- Purpose: shift a guide wheel's axle toward or away from its rail, to take out play and set about 30 N of preload.
- Datum: the axis of a 7.2 mm hole in a 3 mm aluminium plate, at the plate's front face.
- The adjuster turns in that hole and must not reach the plate's back, where the axle's screw head bears.
- Axle: an M5 screw through the adjuster, movable by at least 0.6 mm either way from the datum.
- A shim 10 mm across lies 6 mm in front of the plate, with a 24 mm wheel beyond it.
- A user must be able to turn it with a thin spanner while the wheel is fitted, and see which way it is set.
- A nut on the axle then clamps everything with about 2 kN.
- Needed: 1,000 a year. Indoor use.

A hexagon with a round collar, bored off centre, gives the shift, the spanner grip and the spacing in one piece. I start from 10 mm hexagon bar, turn the collar, and drill the bore in a jig.

The throw is 0.7 mm. The collar is 7.15 mm across, to turn in the 7.2 mm hole, and 2.5 mm long, so it stays 0.5 mm short of the plate's back. With a 5.1 mm bore its wall thins to 3.575 − 0.7 − 2.55 = 0.33 mm. That is why I choose steel over aluminium; 303 machines easily and won't rust.

The hexagon is 6 mm long, which sets the wheel's distance and leaves room for a thin spanner. Its shoulder bears on about 46 mm² of plate, so 2 kN makes 44 MPa, which aluminium takes.

A shallow 1.5 mm drill mark on the flat nearest the bore shows the setting.

CAD program (FreeCAD, mm):

```python
"""Eccentric. Turned by a spanner, it moves a lower axle toward the rail; the axle's lock nut then clamps it."""

import math

import FreeCAD as App
import Part
from FreeCAD import Vector

M5_HOLE = 5.1
SPACER_LENGTH = 6
ECCENTRIC_AF = 10
ECCENTRIC_THROW = 0.7
COLLAR_D, COLLAR_LENGTH = 7.15, 2.5
MARK_D, MARK_DEPTH = 1.5, 0.2  # drilled in the flat nearest the bore
EDGE_BREAK = 0.3

corner_radius = ECCENTRIC_AF / 2 / math.cos(math.radians(30))
corners = [
    Vector(corner_radius * math.cos(math.radians(a)), corner_radius * math.sin(math.radians(a)), 0)
    for a in range(0, 360, 60)
]
hexagon = Part.Face(Part.makePolygon(corners + corners[:1]))
eccentric = hexagon.extrude(Vector(0, 0, SPACER_LENGTH))

collar = Part.makeCylinder(COLLAR_D / 2, COLLAR_LENGTH, Vector(0, 0, -COLLAR_LENGTH))
bottom_edges = [e for e in collar.Edges if abs(e.CenterOfMass.z + COLLAR_LENGTH) < 0.001]
collar = collar.makeChamfer(EDGE_BREAK / 2, bottom_edges)
eccentric = eccentric.fuse(collar).removeSplitter()

bore = Part.makeCylinder(
    M5_HOLE / 2, SPACER_LENGTH + COLLAR_LENGTH + 2, Vector(0, ECCENTRIC_THROW, -COLLAR_LENGTH - 1)
)
sink_radius = M5_HOLE / 2 + EDGE_BREAK
countersink = Part.makeCone(
    sink_radius, 0, sink_radius, Vector(0, ECCENTRIC_THROW, SPACER_LENGTH), Vector(0, 0, -1)
)
eccentric = eccentric.cut(bore).cut(countersink)

mark_base = Vector(0, ECCENTRIC_AF / 2 - MARK_DEPTH, SPACER_LENGTH / 2)
mark = Part.makeCylinder(MARK_D / 2, MARK_DEPTH, mark_base, Vector(0, 1, 0))
mark_tip = Part.makeCone(MARK_D / 2, 0, 0.3 * MARK_D, mark_base, Vector(0, -1, 0))
eccentric = eccentric.cut(mark).cut(mark_tip)

result = eccentric.removeSplitter()
Part.show(result)
```
